This is the dummy missile launcher on a toy robot's right shoulder. Nothing fires; it must look solid and survive being grabbed.

Take the chest's top as z = 0, and the axis of an upright 4.1 mm hole in it as the origin. The hole is 2.9 mm deep or more and lies on the seam between the torso's front and back. The launcher has to stay with the front when the back comes off.

The chest's top falls only 0.3 mm to 16 mm ahead of the hole, then slopes down to 13.9 mm below at 28 mm ahead. A separate red tip plugs into the launcher's front with a 6 mm stub, 4 mm long, pointing forward at z = 2.6.

Inboard, the neck's collar leaves 11.5 mm from the axis, and above z = 7 the head leaves 7. Outboard, the arm leaves 16. Make 200,000 a year.

Amber ABS, injection moulded, gives colour and toughness without paint. The launcher is a box 13.2 mm wide and 18.5 long, hollow and open below, with side walls of about 1.6 mm so that it doesn't sink.

The box stands ahead of the hole, over the slope, and its underside roughly follows the chest's profile. The gap for glue is 0.1 mm at the seam, but 0.4 mm where the slope begins and about 0.3 mm square to the slope. So the glue must be a thick one that fills 0.4 mm; a thin solvent would not bridge it. A flat tongue 7.2 mm wide runs back over the chest's top and carries a 4 mm peg for the hole. The peg places the launcher; the glue, on the slope and on the tongue ahead of the seam, ties it to the torso's front, so the back can come off without it.

The mould opens upward. The 6.1 mm socket for the tip faces forward, so a slide forms it, together with the stud below. A rounded rib on top brings the height to 17 mm above the chest. The side stud reaches 8.9 mm inboard, but low down, under the head.

The model, in CadQuery:

```python
"""Right launcher."""

import math
import cadquery as cq

WALL = 1.6
DRAFT = 1.0

CHEST_TOP = 268.5
SHOULDER_SLOPE = ((16, CHEST_TOP - 0.3), (28, 254.6))
LAUNCHER_HALF = 6.6
LAUNCHER_LENGTH = (-29.5, -11)
LAUNCHER_HIGH = 12.0
LAUNCHER_LOW = -12.6
MISSILE_Z = 2.6


def outline(width, length, inset=0.0, r=0.0, least=0.3):
    """A rectangle moved in by inset, with its corners rounded."""
    sketch = cq.Sketch().rect(width - 2 * inset, length - 2 * inset)
    return sketch.vertices().fillet(max(r - inset, least)).reset() if r else sketch


def taper(height, draft=DRAFT):
    return abs(height) * math.tan(math.radians(draft))


def pad(half, y0, y1, z0, z1, r=0.0, edge=0.0, draft=DRAFT, inset=0.0):
    """A drafted block that narrows from z0 to z1, where its edge is rounded."""
    foot = outline(2 * half, y1 - y0, inset, r)
    top = outline(2 * half, y1 - y0, inset + taper(z1 - z0, draft), r, edge + 0.2)
    block = (
        cq.Workplane("XY", origin=(0, (y0 + y1) / 2, z0))
        .placeSketch(foot, top.moved(cq.Location((0, 0, z1 - z0))))
        .loft(ruled=True)
    )
    return block.faces(">Z").edges().fillet(edge) if edge else block


def rod(d, start, way, length, r):
    """A level round rod from start along way, with both ends rounded."""
    seam = cq.Vector(0, 0, -1)
    return (
        cq.Workplane(cq.Plane(origin=start, xDir=seam, normal=seam.cross(cq.Vector(*way))))
        .lineTo(d / 2 - r, 0)
        .tangentArcPoint((d / 2, r), relative=False)
        .lineTo(d / 2, length - r)
        .tangentArcPoint((d / 2 - r, length), relative=False)
        .lineTo(0, length)
        .close()
        .revolve(360, (0, 0), (0, 1))
    )


def make_left_launcher():
    """Upright, on the shoulder's top; its front is formed by a slide."""
    (front, back), (slope_top, slope_foot) = LAUNCHER_LENGTH, SHOULDER_SLOPE
    rib = (3.7, -25, -12)
    shoulder = [(30, 0.1), (-slope_top[0], 0.1), (-slope_foot[0] - 0.3, slope_foot[1] - CHEST_TOP + 0.1), (-40, -20), (30, -20)]

    part = pad(LAUNCHER_HALF, front, back, LAUNCHER_LOW, LAUNCHER_HIGH, 1, 0.7, draft=0.6)
    nose = cq.Workplane(
        obj=cq.Solid.makeCone(2.5, 2.5 - taper(4.1, 3), 4.1, cq.Vector(0, rib[1], LAUNCHER_HIGH - 0.5), cq.Vector(0, 0, 1))
    )
    part = part.union(pad(*rib, LAUNCHER_HIGH - 1, LAUNCHER_HIGH + 5, 2.5, 1.2, draft=3))
    part = part.union(nose.faces(">Z").edges().fillet(2))

    part = part.cut(
        cq.Workplane("XY", origin=(0, -35, LAUNCHER_LOW - 1))
        .box(18, front + 1.2 + 35, -6.4 - (LAUNCHER_LOW - 1), centered=(True, False, False))
    )

    part = (
        part.union(rod(4.2, (0, front + 2, -9.6), (0, -1, 0), 2.8, 1))
        .union(rod(3.6, (-5.5, -14, 2), (-1, 0, 0), 3.4, 1))
        .union(pad(3.6, back - 1, 3.4, 0, 2.2, 1, 0.5))
    )

    part = (
        part.cut(pad(LAUNCHER_HALF, front + 1, back, LAUNCHER_LOW - 1, LAUNCHER_HIGH - WALL, inset=WALL, draft=0.6))
        .cut(pad(*rib, LAUNCHER_HIGH - 2, LAUNCHER_HIGH + 5 - WALL, 2.5, inset=WALL + 0.2, draft=3))
        .cut(cq.Workplane("YZ").polyline(shoulder).close().extrude(12, both=True))
        .cut(cq.Workplane("XZ", origin=(0, front - 1, MISSILE_Z)).circle(6.1 / 2).extrude(-5))
    )

    pin = cq.Workplane("XY", origin=(0, 0, 1)).circle(2).extrude(-3.6).faces("<Z").edges().fillet(0.4)
    return part.union(pin)


shape = make_left_launcher()

result = shape.mirror("YZ")
```
